Design the swinging blade of a lever-operated DIN rail cutter; 1,500 are needed a year. The datum is its lower corner at the pivot end, with the die level.

- It turns on an 8 mm bolt at (10, 8), from 2.7° up (open) to 4.7° down.
- When open, it passes TH 35-7.5 rail (35 wide, 27 hat, 7.1 to 7.5 high, 1 thick) through a matching slot in the fixed die: centre x 60, underside at height 17.
- The cut should spread across the rail, not happen all at once.
- It fills the 13 mm between the shear plane and a thrust plate.
- A rocker nose presses its top edge at x 86.5, height 40.8.
- A 12.5 mm spring at x 90, mid-thickness, pushes up from a seat 24 mm below the datum. It must be 40 mm long with the die level.
- A flat sill lies at height 0 from x 24 back.
- Loads: 7 kN at the rail; up to 7.7 kN at the nose if blocked.

Like any shear blade this needs a hard, regrindable edge: O1 tool steel, milled soft, hardened through and ground.

The slot is cut 2.7° out of level, so that it lines up with the fixed slot when the die is open. Its roof rises 3° both ways from the web furthest from the pivot. That web is cut first and the rest follows, which lowers the peak force. The floor does no cutting and lies 0.5 mm lower, to let the rail's end pass. A 6 mm deep recess on the far side shortens the slot to 7 mm, within reach of a small cutter.

Behind the pivot the underside rises at 5.5°, which clears the sill at the full 4.7°. The spring sits in a notch 14 mm wide and 16 mm high. That leaves only 4 mm of steel beside the slot's end, and 2.1 mm beside the wider recess, the weakest place in the die.

The model, in OpenSCAD:

```openscad
// Moving die.

$fn = 96;
eps = 0.01;

RAIL_W = 35;
RAIL_H = 7.3;
RAIL_HAT = 27;
RAIL_T = 1;
RAIL_PLAY = 0.3;
SLOT_W = RAIL_T + 2 * RAIL_PLAY;  // milled with round ends, not wire-cut
TONGUE_W = RAIL_HAT - 2 * (RAIL_T + RAIL_PLAY);
TONGUE_H = RAIL_H - RAIL_T;
TONGUE_R = 0.6;  // they clear the rail's bends
ROOT_R = 2.1;
DIE_L = 100;
DIE_T = 13;
DIE_CORNER = 0.8;
DIE_H = 40.8;
DIE_UP = -2.7;
PIVOT = [10, 8];
PIVOT_D = 8;
SLOT_AT = [60, 17];
RECESS_W = 40;
RECESS_DEPTH = 6;
RECESS_R = 1;
RAKE = 3;  // degrees: the roof rises both ways from the rear web, and cuts a little at a time
DROP = 0.5;  // the floor that doesn't cut lies lower, so the rail's end passes it
MARK_H = 10;  // a dimple in the die's front end
MARK_D = 1.5;
MARK_DEPTH = 0.5;
HEEL_ANGLE = 5.5;  // the moving die's underside rises from the pivot and clears the sill
SEAT_X = 90;  // a notch in it for the spring that opens the dies and lifts the handle
SEAT_W = 14;
SEAT_H = 16;

function arc(centre, r, start, sweep) =
    let (n = max(1, round($fn * abs(sweep) / 360)))
    [for (i = [0:n]) let (a = start + sweep * i / n) centre + r * [cos(a), sin(a)]];

// The arc that rounds corner p between its neighbours a and b.
function bend(a, p, b, r) =
    let (
        u = (a - p) / norm(a - p),
        v = (b - p) / norm(b - p),
        half = acos(u * v) / 2,
        centre = p + (u + v) / norm(u + v) * r / sin(half),
        start = p + u * r / tan(half) - centre
    )
    arc(centre, r, atan2(start.y, start.x), sign(cross(v, u)) * (180 - 2 * half));

// The rounded corners of a line, without its two ends.
function bends(line, radii) =
    [for (i = [1:len(line) - 2]) each bend(line[i - 1], line[i], line[i + 1], radii[i - 1])];

function reversed(points) = [for (i = [len(points) - 1:-1:0]) points[i]];

module slot_place() {
    translate(PIVOT) rotate(DIE_UP) translate(SLOT_AT - PIVOT) children();
}

// A line that runs over the tongue at this distance, from one edge of the rail to the other.
function hat_line(out, rake = 0) =
    let (
        web = TONGUE_W / 2 + out,
        low = out,
        high = TONGUE_H + out,
        corners = [
            [-RAIL_W / 2, low], [-web, low], [-web, high],
            [web, high], [web, low], [RAIL_W / 2, low]
        ]
    )
    [for (p = corners) [p.x, p.y + abs(p.x - web) * tan(rake)]];

function hat_radii(out) =
    let (root = ROOT_R - out, tongue = TONGUE_R + out)
    [root, tongue, tongue, root];

module slot_cutter() {
    depth = DIE_T - RECESS_DEPTH + RECESS_R;
    floor_line = hat_line(-DROP);
    roof_line = hat_line(SLOT_W, RAKE);
    left = [floor_line[0], roof_line[0]];
    right = [floor_line[5], roof_line[5]];

    slot_place()
        translate([0, 0, -depth])
            linear_extrude(depth + eps)
                polygon(concat(
                    bends(floor_line, hat_radii(-DROP)),
                    arc((right[0] + right[1]) / 2, (right[1].y - right[0].y) / 2, -90, 180),
                    reversed(bends(roof_line, hat_radii(SLOT_W))),
                    arc((left[0] + left[1]) / 2, (left[1].y - left[0].y) / 2, 90, 180)
                ));
}

// The recess leaves the tongue standing, which leads the rail into the slot.
module recess_cutter() {
    width = RECESS_W + 2 * DROP;
    top = DIE_H - SLOT_AT.y + 2 * RECESS_DEPTH - DROP;
    root = ROOT_R + DROP;
    tongue = hat_line(-DROP);
    line = concat(
        [[-width / 2, top], [-width / 2, -DROP]],
        [for (i = [1:4]) tongue[i]],
        [[width / 2, -DROP], [width / 2, top]]
    );
    radii = concat([root], hat_radii(-DROP), [root]);

    slot_place()
        intersection() {
            translate([0, 0, -DIE_T - eps])
                linear_extrude(DIE_T)
                    polygon(concat([line[0]], bends(line, radii), [line[7]]));

            // the recess, with round corners for the quench
            translate([0, 0, -DIE_T])
                rotate([90, 0, 0])
                    linear_extrude(2 * DIE_H, center = true)
                        offset(r = RECESS_R) offset(delta = -RECESS_R)
                            square([width, 2 * RECESS_DEPTH], center = true);
        }
}

module die_outline() {
    hull() {
        translate([DIE_CORNER, 0]) square([DIE_L - 2 * DIE_CORNER, DIE_H]);
        translate([0, DIE_CORNER]) square([DIE_L, DIE_H - 2 * DIE_CORNER]);
    }
}

module pivot() {
    translate(PIVOT) circle(d = PIVOT_D);
}

module mark() {
    translate([-eps, MARK_H, -DIE_T / 2])
        rotate([0, 90, 0])
            cylinder(d = MARK_D, h = MARK_DEPTH + eps);
}

module heel() {
    translate([PIVOT.x, 0])
        rotate(HEEL_ANGLE)
            translate([0, -SEAT_H])
                square([DIE_L, SEAT_H]);
}

module seat() {
    translate([SEAT_X, 0])
        offset(r = RECESS_R) offset(delta = -RECESS_R)
            square([SEAT_W, 2 * SEAT_H], center = true);
}

// The shear face is z = 0, and the die lies below it.
difference() {
    translate([0, 0, -DIE_T])
        linear_extrude(DIE_T)
            difference() {
                die_outline();
                pivot();
                heel();
                seat();
            }
    slot_cutter();
    recess_cutter();
    mark();
}
```
